Both landing legs of a 14.7 kg drone hang from one beam under its body. Distances are from the beam's middle.

- Body: two split clamps, 10 mm wide, at ±32 mm.
- Trays: two more such clamps at ±124 mm.
- Legs: two brackets, 20 mm wide, at ±194 mm. They are slid on from the ends and must not rock.
- All bores are 22.05 mm. A vertical M4 screw through each body clamp and each leg bracket must keep it from turning or sliding.
- Worst load, a 3 g landing with drift: 216 N upward at a leg bracket, plus 86 N m bending the same way.
- Low mass; outdoors, dry.
- 200 a year.

Bending peaks at the body clamp: 86 N m plus 216 N × 162 mm makes 121 N m. The M4 screw crosses the beam at that very place, through its most stressed fibres, so I size the section with the hole taken out. A 22 mm tube with a 1.5 mm wall keeps 346 mm³ of section modulus there, which gives about 350 MPa. 6061 would yield at about 275; 7075 holds to about 500.

Every bracket slides on from an end, so the outside is one plain diameter with no shoulders, and both ends are chamfered. Drawn tube isn't round or exact enough for bores only 0.05 mm larger. I saw it from 7/8 inch tube, 22.2 mm, and have it ground to 22.

At 412 mm long it ends 2 mm outside the leg brackets. Four 4.1 mm cross holes fit the screws closely, so the legs have little play.

The model, in CadQuery:

```python
"""Cross tube. Ground to size for the leg brackets. Drawn along z from one end, so the beam's middle is at z = 206; y is up."""

import cadquery as cq

LEAD_IN = 0.5  # chamfer of tube ends and of the bores that they enter
SIDES = (-1, 1)
BLOCK_Y = 32
TUBE_D = 22
TUBE_L = 412
HINGE_Y = 194
KEY_HOLE = 4.1

d = TUBE_D
wall = 1.5
length = TUBE_L
cross_holes = [TUBE_L / 2 + s * y for y in (BLOCK_Y, HINGE_Y) for s in SIDES]
hole = KEY_HOLE

r, c = d / 2, min(LEAD_IN, wall / 2)
pipe = (
    cq.Workplane("XY")
    .circle(r)
    .extrude(length)
    .edges("%CIRCLE")
    .chamfer(c)
    .faces(">Z")
    .workplane()
    .hole(d - 2 * wall)
)
drills = (
    cq.Workplane("XZ")
    .pushPoints([(0, z) for z in cross_holes])
    .circle(hole / 2)
    .extrude(d, both=True)
)

result = pipe.cut(drills)
```
